Three of these per fan, 60,000 a year, hold the motor unit in the middle of a round drum, in the air stream. They stay in the drum when the motor is taken out.

Datum: the fan's axis and the arm's own radial line, seen from the front.

- Drum: bore radius 150 mm, wall 1 mm, painted. Two 5.5 mm holes lie 10.5° and 17° clockwise of the line, both 149 mm behind the front rim. A bead in the wall begins 171 mm back.
- Motor's bracket: a flat lug, 16 mm wide, centred at radius 102. Its face is parallel to the line and 8.5 mm anticlockwise of it. Two 5.5 mm holes are 141 and 157 mm back.
- The motor unit draws out forward and needs a clear radius of 85 mm.

Reckon with the unit's whole 37 N on one arm, at the lug, in any direction across the axis. The arm is also part of the earth path, and the air is damp.

The strip stands edge-on, so that only its 3 mm thickness faces the air, while its 30 mm width runs along the stream and holds both pairs of holes.

The worst load bends the strip across its thin side and pulls the foot off the wall. The stress peaks at the first drum hole, 56 mm from the lug, where 24.5 mm of the width is left: 37 × 56 / (24.5 × 3²/6) = 56 MPa, low for DC01. Half the thickness would see four times as much, more than the softest DC01 bears.

The web runs from radius 94, which leaves the motor unit its way out, to the wall. There it bends, with a 2 mm inner radius, into a foot curved to the bore. The foot goes 20° clockwise, with a short straight end, and covers both drum holes. A curved foot spreads the load over thin sheet that a flat one would dent.

A progressive die makes it from strip. Black-passivated zinc plate keeps rust off and carries the earth. The drum's paint would stop it at the foot, so one foot bolt needs a toothed lock washer under its head, to bite through to the drum's steel.

The part in CadQuery (millimetres):

```python
"""Arm. Z is the fan's axis, toward the front, and X the arm's radial line; Z = 0 is at mid-width, 149 mm behind the drum's front rim."""

import math

import cadquery as cq

DRUM_R = 150
STRIP_T = 3
BEND_R = 2
BOLT_HOLE = 5.5
ARM_W = 30
ARM_DEPTH = 134
ARM_FLAT = 3.5
ARM_CORNER = 3
LUG_R = 102
LUG_W = 16
LUG_Y = ARM_FLAT + BEND_R + STRIP_T  # where arm and lug meet, beside the arm's radial line
LUG_DEPTHS = (ARM_DEPTH + 7, ARM_DEPTH + ARM_W - 7)
FOOT_ARC, FOOT_BOLTS, FOOT_DEPTH = 20, (10.5, 17), ARM_DEPTH + ARM_W / 2


def foot_point(radius, angle, flat=0):
    """Point on the foot's arc, carried on by flat along the tangent."""
    a = math.radians(angle)
    return (radius * math.cos(a) - flat * math.sin(a), -radius * math.sin(a) - flat * math.cos(a))


inner_r = DRUM_R - STRIP_T
bend_x = DRUM_R - STRIP_T - BEND_R

arm = (
    cq.Workplane("XY")
    .moveTo(LUG_R - LUG_W / 2, LUG_Y)
    .lineTo(bend_x, LUG_Y)
    .tangentArcPoint((DRUM_R, ARM_FLAT), relative=False)
    .lineTo(DRUM_R, 0)
    .threePointArc(foot_point(DRUM_R, FOOT_ARC / 2), foot_point(DRUM_R, FOOT_ARC))
    .lineTo(*foot_point(DRUM_R, FOOT_ARC, ARM_FLAT))
    .lineTo(*foot_point(inner_r, FOOT_ARC, ARM_FLAT))
    .lineTo(*foot_point(inner_r, FOOT_ARC))
    .threePointArc(foot_point(inner_r, FOOT_ARC / 2), (inner_r, 0))
    .lineTo(inner_r, ARM_FLAT)
    .tangentArcPoint((bend_x, LUG_Y - STRIP_T), relative=False)
    .lineTo(LUG_R - LUG_W / 2, LUG_Y - STRIP_T)
    .close()
    .extrude(ARM_W / 2, both=True)
)
arm = (
    arm.edges()
    .filter(lambda e: e.geomType() == "LINE" and abs(e.Length() - STRIP_T) < 0.01)
    .fillet(ARM_CORNER)
)

lug_holes = (
    cq.Workplane("XZ", origin=(LUG_R, LUG_Y, 0))
    .pushPoints([(0, FOOT_DEPTH - d) for d in LUG_DEPTHS])
    .circle(BOLT_HOLE / 2)
    .extrude(2 * STRIP_T, both=True)
)
arm = arm.cut(lug_holes)

foot_hole = (
    cq.Workplane("YZ", origin=(DRUM_R, 0, 0))
    .circle(BOLT_HOLE / 2)
    .extrude(2 * STRIP_T, both=True)
)
for a in FOOT_BOLTS:
    arm = arm.cut(foot_hole.rotate((0, 0, 0), (0, 0, 1), -a))

result = arm
```
